- Job: one sheet of the 25 mm stator stack of a five-phase stepper motor. The stack is also the motor's outer body.
- Rotor: 35.84 mm across, 50 teeth, 0.08 mm radial gap; up to 1,500 rpm, full step 0.72°.
- Winding: two opposite coils a phase, each 35 turns of 0.4 mm wire, laid by a needle from the bore over slot liners about 1 mm thick.
- From the shaft's axis: M3 tie screws at (±26, ±16.5); M4 mounting screws with 7 mm heads, and their key, pass outside the body at (±25, ±25).
- End bells centre on the bore with 35.98 mm spigots.
- Body section: 60 mm square.
- 1,000,000 sheets a year.

At 1,500 rpm the flux in a tooth cycles 1,250 times a second, so I use 0.5 mm M400-50A, stamped in a progressive die; 50 sheets make the stack.

Five phases with two coils each give ten poles, 36° apart. That is exactly five rotor tooth pitches, so plain poles would all pull at once. Each pole's four teeth are therefore shifted by 0, -0.4, 0.2, -0.2 or 0.4 of a pitch, which makes the 0.72° steps.

The pole necks are 4.4 mm wide. A pole's flux splits both ways round the yoke, which then needs 2.2 mm; the thinnest place, at top and bottom, has 3.2 mm. Slot mouths of 1.6 mm let the needle in.

The corners have flutes of 5.5 mm radius centred on the mounting screws, which leaves 2 mm round a head. Tie holes are 3.4 mm. The 36 mm bore is honed once the stack is bonded, so the bells' spigots find one true cylinder.

CAD program (CadQuery, mm):

```python
"""Stator lamination."""

import cadquery as cq

FRAME, BODY_D, FLUTE_R, FLUTE_EDGE_R = 60, 68, 5.5, 1
MOUNT_PITCH = 50
TIE_X = 26
TIE_Y = 16.5
M3_CLEAR = 3.4
SHEET, POLES, POLE_TEETH, ROTOR_TEETH = 0.5, 10, 4, 50
BORE_D = 36
TOOTH_W = 0.9
TOOTH_H = 0.8
SHOE, YOKE, NECK_W, SLOT_MOUTH = 20, 25.5, 4.4, 1.6
POLE_PITCH, TOOTH_PITCH = 360 / POLES, 360 / ROTOR_TEETH
TOOTH_SHIFTS = (0, -0.4, 0.2, -0.2, 0.4)  # tooth pitches, phase by phase: 0.72 degrees a full step
HALF = FRAME / 2


def corners(x, y):
    return [(x, y), (-x, y), (-x, -y), (x, -y)]


MOUNT_SPOTS = corners(MOUNT_PITCH / 2, MOUNT_PITCH / 2)
TIE_SPOTS = corners(TIE_X, TIE_Y)


def is_flute_edge(vertex):
    """Whether a corner of the outline lies where a flute meets the turned-off corner."""
    spot = vertex.Center()
    return max(abs(spot.x), abs(spot.y)) < HALF - 0.1 and abs(spot.Length - BODY_D / 2) < 0.01


def body_outline():
    """The body's section: a square with turned-off corners, fluted for the mounting screws."""
    return (
        cq.Sketch()
        .rect(FRAME, FRAME)
        .circle(BODY_D / 2, mode="i")
        .push(MOUNT_SPOTS)
        .circle(FLUTE_R, mode="s")
        .reset()
        .vertices()
        .filter(is_flute_edge)
        .fillet(FLUTE_EDGE_R)
        .reset()
    )


def slots():
    """The ten winding slots."""
    necks = (
        cq.Workplane("XY")
        .polarArray(SHOE, 0, 360, POLES)
        .rect(SHOE, NECK_W)
        .extrude(SHEET)
    )
    return (
        cq.Workplane("XY")
        .polygon(POLES, 2 * YOKE, circumscribed=True)
        .polygon(POLES, 2 * SHOE, circumscribed=True)
        .extrude(SHEET)
        .cut(necks)
    )


def stator_bore():
    """The bore with four teeth a pole, each phase's teeth shifted against the last."""
    bore = cq.Workplane("XY").circle(BORE_D / 2 + TOOTH_H).extrude(SHEET)
    for pole in range(POLES):
        first = pole * POLE_PITCH + (TOOTH_SHIFTS[pole % 5] - (POLE_TEETH - 1) / 2) * TOOTH_PITCH
        teeth = (
            cq.Workplane("XY")
            .polarArray(BORE_D / 2, first, TOOTH_PITCH, POLE_TEETH, fill=False)
            .rect(3 * TOOTH_H, TOOTH_W)
            .extrude(SHEET)
        )
        bore = bore.cut(teeth)
    return bore.union(cq.Workplane("XY").circle(BORE_D / 2).extrude(SHEET))


def open_slots():
    mouths = (
        cq.Workplane("XY")
        .polarArray(SHOE, POLE_PITCH / 2, 360, POLES)
        .rect(NECK_W, SLOT_MOUTH)
        .extrude(SHEET)
    )
    return slots().union(mouths)


def make_stator_lamination():
    ties = cq.Workplane("XY").pushPoints(TIE_SPOTS).circle(M3_CLEAR / 2).extrude(SHEET)
    return (
        cq.Workplane("XY")
        .placeSketch(body_outline())
        .extrude(SHEET)
        .cut(open_slots())
        .cut(stator_bore())
        .cut(ties)
    )


result = make_stator_lamination()
```
